- Closes the hollow grip of a pool robot's carrying handle from below, where the fingers press.
- Datum: robot centreline, x forward, z up from the keels, in mm.
- The grip is a moulded shell, open downward. At z 140 the inside of its front wall lies at x 243 on the centreline and x 240.5 at y ±45.
- The hand opening behind it has its front edge near x 226 on the centreline, falling back to about x 213 at y ±66. The opening's wall ends at z 143.5.
- Three bosses for 2.9 mm thread-forming screws end at z 147.5, at (231, ±45) and (234.5, 0).
- A hand pulls up with as much as 200 N.
- Wet hands, sun, chlorinated water.
- One per robot, 20,000 a year.

Fingers carry the whole robot on this piece, so it must be smooth and bear on the shell rather than hang on its screws. The pull is upward, which presses the liner against the opening's wall and the three bosses. The screws only hold it in place.

It is an ASA moulding, a flat plate 2.5 mm thick between z 141 and 143.5. The rear edge follows the hand opening to within about 0.2 mm, so there is no step to feel. Its lower corner, which the fingers wrap round under the full 200 N, has a radius of 1.5 mm, which leaves 1 mm of straight edge above it, and the rims of the three screw hollows have 0.5 mm: left square, they would dig into the fingers. The front edge keeps 0.4 mm from the grip's wall.

At each boss a round pad, 10 mm across, rises 4 mm to meet it. From below the pad is hollowed for the screw head, which bears at z 145. A 2.4 mm high head then ends 1.6 mm above the surface that the fingers touch, and 2.5 mm of plastic remains over it.

The part in FreeCAD (millimetres):

```python
"""Handle liner."""

import math
import FreeCAD as App
import Part
from FreeCAD import Vector

WALL = 2.5
SMALL = 2.9  # thread-forming screws ST2.9
CLEAR = {SMALL: 3.5}
NOSE = [(0, 172.8, 245.5, 20), (45, 172.8, 243, 22), (90, 172.8, 236.5, 29), (120, 172.6, 231.5, 35), (145, 171, 226.5, 37),
        (160, 163, 224, 26), (175, 149, 225, 10), (190, 133, 233, 5), (210, 114, 241, 5), (240, 88, 252, 5)]
NOSE_X, NOSE_Z, NOSE_FALL, NOSE_LEAN = 200, 140, 10, 5
HANDLE_HALF = [(184.5, 93, 8), (219, 66, 60), (227, 18, 250)]
HANDLE_LOW, HANDLE_EDGE, RIM_EDGE = 143.5, 1.5, 0.5  # the radii are for the fingers
LINER_SCREWS = [(231, -45), (234.5, 0), (231, 45)]


def tan(degrees):
    return math.tan(math.radians(degrees))


def both(half):
    """The whole outline from its port half."""
    return [*half, *((c[0], -c[1], *c[2:]) for c in reversed(half))]


def bends(corners):
    """Each corner with its ways in and out, its turn, and its radius, cut down to what its sides have room for."""
    spots = [Vector(c[0], c[1], 0) for c in corners]
    sides = [b - a for a, b in zip(spots, spots[1:] + spots[:1])]
    ways = [s * (1 / s.Length) for s in sides]
    turns = [math.atan2(ways[k - 1].cross(w).z, ways[k - 1].dot(w)) for k, w in enumerate(ways)]
    radii = [c[2] if len(c) > 2 else 0 for c in corners]
    reach = [r * math.tan(abs(t) / 2) for r, t in zip(radii, turns)]
    room = [min(1, 0.96 * s.Length / (reach[k] + reach[(k + 1) % len(sides)] + 1e-9)) for k, s in enumerate(sides)]
    return [(p, ways[k - 1], ways[k], turns[k], radii[k] * min(room[k - 1], room[k])) for k, p in enumerate(spots)]


def inset(corners, by):
    """The outline moved inward (outward if negative)."""
    rows = bends(corners)
    by *= math.copysign(1, sum(row[3] for row in rows))
    moved = [p + Vector(-(a + b).y, (a + b).x, 0) * (by / (1 + a.dot(b))) for p, a, b, _, _ in rows]
    return [(q.x, q.y, r and max(r - by * math.copysign(1, turn), 0.3)) for q, (_, _, _, turn, r) in zip(moved, rows)]


def outline(corners, level, axis="z"):
    """The closed wire at that level along the axis."""
    def spot(p):
        return Vector(p.x, level, p.y) if axis == "y" else Vector(p.x, p.y, level)

    rows = []
    for p, a, b, turn, r in bends(corners):
        t = r * math.tan(abs(turn) / 2)
        middle = p + (b - a).normalize() * (r / math.cos(turn / 2) - r) if t else None
        rows.append((p - a * t, middle, p + b * t))
    edges = []
    for (start, middle, end), after in zip(rows, rows[1:] + rows[:1]):
        if middle is not None:
            edges.append(Part.Arc(spot(start), spot(middle), spot(end)).toShape())
        edges.append(Part.LineSegment(spot(end), spot(after[0])).toShape())
    return Part.Wire(edges)


def post(x, y, start, end, d, draft=0):
    """A round post, d across at start, that narrows by the draft."""
    height = end - start
    if draft:
        return Part.makeCone(d / 2, d / 2 - height * tan(draft), height, Vector(x, y, start))
    return Part.makeCylinder(d / 2, height, Vector(x, y, start))


def nose_row(y):
    """NOSE at any y, on curves through its rows."""
    rows = [(-NOSE[1][0], *NOSE[1][1:]), *NOSE, tuple(2 * a - b for a, b in zip(NOSE[-1], NOSE[-2]))]
    k = max(i for i in range(1, len(rows) - 2) if rows[i][0] <= abs(y))
    a, b, c, d = rows[k - 1:k + 3]
    t, span = (abs(y) - b[0]) / (c[0] - b[0]), c[0] - b[0]
    return [(1 + 2 * t) * (1 - t) ** 2 * b[i] + t * t * (3 - 2 * t) * c[i]
            + span * t * (1 - t) * ((1 - t) * (c[i] - a[i]) / (c[0] - a[0]) - t * (d[i] - b[i]) / (d[0] - b[0])) for i in (1, 2, 3)]


def nose(depth):
    """The bow's smooth body, depth under its skin."""
    sections = []
    for y in range(-225, 226, 15):
        (top, face, radius), before, after = nose_row(y), nose_row(y - 1), nose_row(y + 1)
        top -= depth * math.hypot(1, (after[0] - before[0]) / 2, tan(NOSE_FALL))
        face -= depth * math.hypot(1, (after[1] - before[1]) / 2)
        x = (face + (NOSE_Z - top - NOSE_X * tan(NOSE_FALL)) * tan(NOSE_LEAN)) / (1 - tan(NOSE_FALL) * tan(NOSE_LEAN))
        rear, low = 120 - depth, 60 - depth
        corners = [(rear, top + (NOSE_X - rear) * tan(NOSE_FALL)), (x, top + (NOSE_X - x) * tan(NOSE_FALL), max(radius, 5) - depth),
                   (face + (NOSE_Z - low) * tan(NOSE_LEAN), low), (rear, low)]
        sections.append(outline(corners, y, "y"))
    return Part.makeLoft(sections, True, False, False, 8)


HANDLE = both(HANDLE_HALF)

low = HANDLE_LOW - WALL
liner = Part.makeBox(60, 140, WALL, Vector(200, -70, low)).common(nose(WALL + 0.4))
liner = liner.cut(Part.Face(outline(inset(HANDLE, 0.5), 130)).extrude(Vector(0, 0, 20)))
# the lower rear edge, which the fingers wrap round
liner = liner.makeFillet(HANDLE_EDGE, [e for e in liner.Edges if e.CenterOfMass.z < low + 0.01
                                       and e.CenterOfMass.x < 228 and abs(e.CenterOfMass.y) < 69])
liner = liner.multiFuse([post(x, y, HANDLE_LOW, HANDLE_LOW + 4, 10, 3) for x, y in LINER_SCREWS]).removeSplitter()
for x, y in LINER_SCREWS:
    liner = liner.cut(post(x, y, low, HANDLE_LOW + 1.5, 7, 2))
    liner = liner.cut(post(x, y, low, HANDLE_LOW + 4, CLEAR[SMALL]))
# the rims of the screw hollows
liner = liner.makeFillet(RIM_EDGE, [e for e in liner.Edges if e.CenterOfMass.z < low + 0.01
                                    and isinstance(e.Curve, Part.Circle) and e.Curve.Radius < 5])

result = liner
Part.show(result)
```
